A robot's hollow arm has a window through which fitters reach the cable clips inside. It needs a removable cover. Datum: the middle of the window; mm.

- Window: 108 wide, 82 high, corners of radius 10.
- Round it is a flat raised seat, 152 × 126, with corners of radius 8; the cover must not stand out beyond it.
- Threads in the seat: four M5, 9 deep, at (±65, ±52).
- The cover swings with the arm and may be knocked by trays. The room behind needs no seal.
- It should add little mass, and screw heads must not catch sleeves or cables.
- Yearly need: 400.

A flat plate is enough, since nothing behind it needs sealing. It measures 148 × 122 mm, 2 mm inside the seat all round, and laps the window by 20 mm on every side. The four holes of 5.5 mm lie in that lap, 9 mm from the edges, and take low button-head screws.

Aluminium 5052 of 3.04 mm weighs about 148 × 122 × 3.04 × 2.7/10⁶ = 0.15 kg; steel of that thickness would weigh 0.43 kg. The M5 × 10 screws go 7 mm into the 9 mm threads.

The outline and all holes are laser-cut in one pass, without a tool. Corners of 6 mm radius and tumbled edges are safe to handle, and paint matches it to the arm. The four screw holes are the only ones. Within the window's area nothing is fastened to the plate or passes through it, so it is left whole there.

The part in FreeCAD (millimetres):

```python
"""Access plate."""

import math
import FreeCAD as App
import Part
from FreeCAD import Vector


def polar(r, angle, about=(0, 0)):
    return about[0] + r * math.cos(math.radians(angle)), about[1] + r * math.sin(math.radians(angle))


METRIC = {3: (0.5, 3.4, 6.5, 5.5), 4: (0.7, 4.5, 8, 7), 5: (0.8, 5.5, 10, 8.5), 6: (1, 6.6, 11, 10), 8: (1.25, 9, 15, 13),
          10: (1.5, 11, 18, 16), 12: (1.75, 13.5, 20, 18), 16: (2, 17.5, 26, 24), 20: (2.5, 22, 33, 30)}
ACCESS_PLATE = (-122, 424, 148, 122)
PLATE_THICK = 3.04


def box_of(u0, u1, v0, v1, r):
    """Rectangular face in XY with rounded corners."""
    centres = [(u0 + r, v0 + r, 180), (u1 - r, v0 + r, 270), (u1 - r, v1 - r, 0), (u0 + r, v1 - r, 90)]
    bends = [[Vector(*polar(r, a + k * 45, (u, v)), 0) for k in range(3)] for u, v, a in centres]
    edges = []
    for bend, following in zip(bends, bends[1:] + bends[:1]):
        edges.append(Part.Arc(*bend).toShape())
        edges.append(Part.LineSegment(bend[2], following[0]).toShape())
    return Part.Face(Part.Wire(edges))


def plate(outline, thick, holes):
    """Flat sheet with holes, each round (u, v, d)."""
    sheet = outline.extrude(Vector(0, 0, thick))
    return sheet.cut([Part.makeCylinder(d / 2, thick + 2, Vector(u, v, -1)) for u, v, d in holes])


def plate_screws(spec):
    _, z, width, height = spec
    return [(s * (width / 2 - 9), z + t * (height / 2 - 9)) for s in (-1, 1) for t in ((-1, 1) if height > 70 else (0,))]


def arm_plate(spec):
    _, z, width, height = spec
    return box_of(-width / 2, width / 2, -height / 2, height / 2, 6), PLATE_THICK, [(y, level - z, METRIC[5][1]) for y, level in plate_screws(spec)]


ACCESS_SHEET = arm_plate(ACCESS_PLATE)

result = plate(*ACCESS_SHEET)
Part.show(result)
```
